- Closes the rear of a TV cabinet, keeps it square and carries load from two partitions to the sides: about 150 N at each partition.
- Datum: middle of the width, base's top face.
- Uprights, 15 mm thick, have rear edges centred at x = ±300 and ±710, with screw pilots at heights 72, 182, 292 and 402.
- A 15 mm shelf between the partitions, centred at height 220, has pilots at x = ±100.
- Base and top, 474 mm apart, have grooves 4 wide and 8 deep, straight over 1434 mm.
- Mains plugs of 50 x 45 mm must pass from above and below that shelf, and from the door bays centred at x = ±505. Seated viewers shouldn't see the middle openings; a front rail hides what lies above height 400.
- Indoors, against a wall. 400 a year.

Used as a shear web, even a thin sheet is strong enough. Beside a cable way, 3 mm MDF carries 150/(3 x 428) ≈ 0.12 MPa. The connection matters more, so 18 holes of 4 mm line up with the pilots, four per upright and two at the shelf. Each screw at a partition takes about 38 N.

The sheet is 1433 x 488 mm. It reaches 7 mm into each groove and keeps 1 mm from the bottom, so the top can seat.

Four round-ended slots are routed with the outline. Three are 100 x 60. The upper middle one reaches 35 mm below the rail's edge, which a seated viewer looking down doesn't see. The slot under the shelf is 100 x 52 and starts right at its underside, where the shelf hides it.

The model, in CadQuery:

```python
"""Back."""

import cadquery as cq

SHEET = 3
BOARD = 15
CLEAR_H = 474
SIDE_X, PARTITION_X = 710, 300
SHELF_Z = 220
BAY_X = (SIDE_X + PARTITION_X) / 2
BACK_GROOVE_DEPTH = 8
BACK_L, BACK_H = 2 * SIDE_X + BOARD - 2, CLEAR_H + 2 * (BACK_GROOVE_DEPTH - 1)
CABLE_W, CABLE_H, SHELF_CABLE_H = 100, 60, 52  # cable ways for a mains plug: behind the centre rail and the doors, and under the shelf
CABLE_WAYS = [(0, 395, CABLE_H), (-BAY_X, 70, CABLE_H), (BAY_X, 70, CABLE_H), (0, SHELF_Z - (BOARD + SHELF_CABLE_H) / 2, SHELF_CABLE_H)]
BACK_CLEAR = 4
BACK_SCREW_Z, SHELF_SCREW_X = range(72, CLEAR_H, 110), (-100, 100)  # screwed to the uprights, the back carries the partitions to the sides
UPRIGHT_X = (-SIDE_X, SIDE_X, -PARTITION_X, PARTITION_X)
BACK_SCREWS = [(x, z) for x in UPRIGHT_X for z in BACK_SCREW_Z] + [(x, SHELF_Z) for x in SHELF_SCREW_X]

back = cq.Workplane("XZ").moveTo(0, CLEAR_H / 2).rect(BACK_L, BACK_H)
for x, z, height in CABLE_WAYS:
    back = back.pushPoints([(x, z)]).slot2D(CABLE_W, height)
back = back.pushPoints(BACK_SCREWS).circle(BACK_CLEAR / 2).extrude(-SHEET)

result = back
```
